A bar that links the two suspension arms of a rover swings on an upright pin, which stands in the printed lid of the body. Datum: the lid's underside, up positive.

- Lid: 4 thick, plastic, with an 18.4 hole and four countersunk M3 holes on a 28 circle. The M3 x 8 screws come from above.
- Below the lid only 5 is free.
- Bar: 5 thick, underside at 5. It has a plastic bush with a 10 bore, 7 long in all, whose 18 flange faces down and lies between 4 and 5.
- A washer and an M5 screw keep the bar on; it must still turn freely, 5.5° each way.
- Load: 160 N level, along the rover, acting at a height of 15.
- Dust and rain, no grease.

The load acts 15 above a plastic lid and tries to tip the pin. A wide foot under the lid answers this: a flange 34 across and 4 thick, drawn up by four screws into its own M3 threads.

An 18 shoulder fills the lid's thickness and ends level with its top, so the bush's flange runs on steel and not on the print. The journal above is 9.97 across and 7.2 long. With the 7 long bush, the washer can be tightened hard and still leaves 0.2 of end play.

At the journal's root the load has a lever of 11: 1.8 N m, or 19 MPa with the M5 hole taken off. The pin is turned from stainless 303, which gives the dry bush a smooth face that does not rust. Journal, shoulder and flange are cut in one chucking, so the journal stands square.

CAD program (OpenSCAD, mm):

```openscad
// Bar pin. Its flange lies under the lid, on z = 0, and spreads the body's pitch moment; the bush turns on its shoulder.

$fn = 96;

TAP_DRILL = 4.2;  // M5
EDGE = 0.5;  // lead-in chamfers
AXLE_FIT = 9.97;
AXLE_TAP = 11;
BUSH_FLANGE = 18;
BAR_JOURNAL = 7.2;
// the bar pin's flange under the lid
FOOT_D = 34;
FOOT_T = 4;
FOOT_R = 14;
BOX_TOP = 181;
LID_TOP = 185;
BAR_PIN_TOP = LID_TOP - BOX_TOP + BAR_JOURNAL;

r = AXLE_FIT / 2;
foot = FOOT_D / 2;
spigot = BUSH_FLANGE / 2;
shoulder = LID_TOP - BOX_TOP;

eps = 0.01;

module body() {
    rotate_extrude()
        polygon([
            [0, -FOOT_T], [foot - 0.3, -FOOT_T], [foot, 0.3 - FOOT_T], [foot, 0],
            [spigot, 0], [spigot, shoulder - 0.3], [spigot - 0.3, shoulder], [r, shoulder],
            [r, BAR_PIN_TOP - EDGE], [r - EDGE, BAR_PIN_TOP], [0, BAR_PIN_TOP]
        ]);
}

// An M5 thread from the top; its tap drill goes right through.
module tapped() {
    translate([0, 0, -FOOT_T - eps])
        cylinder(d = TAP_DRILL, h = BAR_PIN_TOP + FOOT_T + 2 * eps);
    translate([0, 0, BAR_PIN_TOP - AXLE_TAP])
        cylinder(d = 5, h = AXLE_TAP + eps);
}

module foot_holes() {
    for (k = [0:3])
        rotate([0, 0, 45 + 90 * k])
            translate([FOOT_R, 0, -FOOT_T - eps])
                cylinder(d = 3, h = FOOT_T + 2 * eps);
}

difference() {
    body();
    tapped();
    foot_holes();
}
```
